- Function: connects the plus end of one AA cell to the minus end of its neighbour.
- Datum: midway between the two cells, at the height of their axes; y = 0 is the contact's rear plane and y runs toward the cells.
- Cells: axes at x = ±7.5; length 49.2 to 50.5 mm. Similar sprung contacts press their other ends, with rear planes 57.9 mm apart.
- Slot: in an ABS wall, open from y = −0.13 to 0.43 and 28.5 mm wide at its mouth, 7.5 mm below the axes. It narrows evenly, to y = 0.02 to 0.28 and a width of 28.2 mm at its end, 7.5 mm above. The contact enters from below and must stay in when cells are changed.
- Guard: at the plus cell two ribs, 6.3 mm apart, end at y = 5.3. The contact must stay behind them even without a cell.
- Door: its inner face is 7.5 mm below the axes.
- 0.31 A, damp air.
- Needed: 150,000 a year.

The cells vary by 1.3 mm in length, so both poles get a springy leaf. One stamping does it all: 0.25 mm spring steel, nickel-plated, with a flat back 28 mm wide and two leaves.

Each leaf is 5.6 mm wide, to pass between the guard ribs. It folds through 170° at the lower edge, round an inner radius of 1.3 mm, about five thicknesses. The fold makes a long spring in little depth. A rounded crest meets the cell on its axis, 4.1 mm from the rear plane.

The leaves are formed 8° further open than they sit. Their free crests still stay about 0.4 mm behind the ribs. I expect about 2.5 N on the shortest cell, which needs a test.

A ramped tooth on each side makes the back 28.8 mm wide. It slides in upward, bites about 0.2 mm into the slot's wall and resists being pulled out.

At its end the slot is hardly thicker than the strip, which is 0.25 mm before plating. The back may wedge there and stop short, and the fold, only 0.04 mm clear of the door, would then press on it. The slot's front face must move 0.1 mm toward the cells.

The model, in OpenSCAD:

```openscad
// Bridge contact, its leaves drawn as they sit on the cells; z = 0 lies 10.5 mm below the cells' axes.

$fn = 96;

PAD_T = 1.5;
CELL_PITCH = 15;
CELLS_X = [for (i = [0:3]) (i - 1.5) * CELL_PITCH];
DOOR_T = 1.5;
BAY_Z = PAD_T + DOOR_T;
CELL_Z = BAY_Z + CELL_PITCH / 2;
ROOF = BAY_Z + CELL_PITCH;
STRIP_T = 0.25;
STRIP_R = 1.3;
LEAF_W = 5.6;
LEAF_L = 6;
LEAF_TIP = 1.5;
LEAF_FOLD = 170;
LEAF_CREST = 50;
TOOTH = 0.4;
TOOTH_RAMP = 15;
FOLD_Z = CELL_Z + LEAF_L * cos(LEAF_FOLD);
END_W = 13;
BACK_Z = FOLD_Z + 2;
BRIDGE_W = END_W + CELL_PITCH;
width = BRIDGE_W;
leaves = [CELLS_X[1], CELLS_X[2]];
eps = 0.01;

// The point at a distance and angle from a centre
function polar(centre, distance, angle) =
    centre + distance * [cos(angle), sin(angle)];

// The points of an arc, both ends included
function arc(centre, radius, from, to) =
    let (steps = ceil(abs(to - from) * $fn / 360))
    [for (i = [0:steps]) polar(centre, radius, from + (to - from) * i / steps)];

// Back plate with a ramped tooth at each end
tooth_top = CELL_Z + TOOTH / tan(TOOTH_RAMP);

module back_plate() {
    translate([0, STRIP_T, 0])
        rotate([90, 0, 0])
            linear_extrude(STRIP_T) {
                offset(r = 0.5)
                    offset(delta = -0.5)
                        translate([-width / 2, BACK_Z])
                            square([width, ROOF - BACK_Z]);
                polygon([
                    [-width / 2 - TOOTH, CELL_Z],
                    [width / 2 + TOOTH, CELL_Z],
                    [width / 2, tooth_top],
                    [-width / 2, tooth_top],
                ]);
            }
}

// Spring leaves: bend centres, and the angles at which the bends end
outer = STRIP_R + STRIP_T;
fold_end = LEAF_FOLD - 180;
crest_end = fold_end + LEAF_CREST;
fold = [outer, FOLD_Z];
crest = polar(fold, LEAF_L, fold_end + 90);
tip = polar(crest, LEAF_TIP, crest_end + 90);

module leaf() {
    rotate([90, 0, 90])
        linear_extrude(LEAF_W, center = true)
            polygon(concat(
                [[0, BACK_Z + eps]],
                arc(fold, outer, 180, fold_end + 360),
                arc(crest, outer, fold_end, crest_end),
                [polar(tip, outer, crest_end), polar(tip, STRIP_R, crest_end)],
                arc(crest, STRIP_R, crest_end, fold_end),
                arc(fold, STRIP_R, fold_end + 360, 180),
                [[STRIP_T, BACK_Z + eps]]
            ));
}

union() {
    back_plate();
    for (x = leaves)
        translate([x, 0, 0])
            leaf();
}
```
